When a pneumatic slide returns, a steel screw head 10 mm across flats ends its travel. Something elastic in the moving plate has to meet it.
- Datum: floor of the seat. The seat is 11 mm in diameter up to 2 mm, with a groove 12 mm in diameter and 1.1 mm wide at the floor. From 2 mm to the plate's surface at 9.5 mm the hole is 12 mm wide.
- The floor has a 3 mm vent near its middle.
- Contact with the screw is at 10.5 mm.
- It stops 2.3 kg at 500 mm/s alone, against a thrust of up to 302 N, within about 3 mm.
- It is pushed in by hand and must not fall out.
- -20 to +80 °C; 2,000 a year.

One small block takes 0.29 J plus the thrust's work, so it needs length. It uses the full 10.5 mm from floor to contact and stands 1 mm out of the plate. In TPU of 95 Shore A I estimate 2.6 mm of squeeze at 10 bar, a quarter of its length; this has to be tested hot and cold.

Squeezed TPU keeps its volume, so it needs somewhere to go. The body is 10.8 mm wide in a 12 mm hole, and a 4 mm core, 7.5 mm deep, runs in from the back. That leaves 3 mm of solid face for the screw. The core opens toward the vent.

A bead at the base, 11.8 mm across, snaps into the groove with a ramp in front and a square back. The part is injection moulded, parted at the top of the bead, with 0.2 mm of taper on diameter.

The model, in build123d:

```python
"""Stop buffer. Snaps into the back of the yoke, and meets the head of the stop screw."""

from build123d import *

BUFFER_SEAT_D, BUFFER_SEAT_DEPTH = 11, 9.5
BEAD_GROOVE_DEPTH, BEAD_GROOVE_W = 0.5, 1.1
BEAD_PLAY, BEAD_LAND = 0.2, 0.3
BEAD_H = BEAD_GROOVE_W - BEAD_PLAY
MOULD_TAPER = 0.2  # on the diameter, for draft
BUFFER_PROUD, BUFFER_EDGE = 1, 0.3  # alone, at full load, speed and pressure, it gives 2.6 mm of its 10.5
BUFFER_H = BUFFER_SEAT_DEPTH + BUFFER_PROUD
BUFFER_CORE_D, BUFFER_CORE_DEPTH = 4, 7.5  # room for the squeezed buffer to swell into


def half_section(*corners):
    """A face to revolve about z, from (diameter, z) corners."""
    with BuildSketch(Plane.XZ) as half:
        with BuildLine():
            Polyline(*[(d / 2, z) for d, z in corners], close=True)
        make_face()
    return half.sketch


def bead(seat_d):
    """Corners of a bead on z = 0: its ramp, its land and its square back."""
    body_d = seat_d - BEAD_PLAY
    bead_d = body_d + 2 * BEAD_GROOVE_DEPTH
    return (body_d, 0), (bead_d, BEAD_H - BEAD_LAND), (bead_d, BEAD_H), (body_d, BEAD_H)


nose_d = BUFFER_SEAT_D - BEAD_PLAY - MOULD_TAPER
with BuildPart() as buffer:
    revolve(half_section((0, 0), *bead(BUFFER_SEAT_D), (nose_d, BUFFER_H - BUFFER_EDGE), (nose_d - 2 * BUFFER_EDGE, BUFFER_H), (0, BUFFER_H)), Axis.Z)
    Cone(BUFFER_CORE_D / 2, (BUFFER_CORE_D - MOULD_TAPER) / 2, BUFFER_CORE_DEPTH, align=(Align.CENTER, Align.CENTER, Align.MIN), mode=Mode.SUBTRACT)

result = buffer.part
```
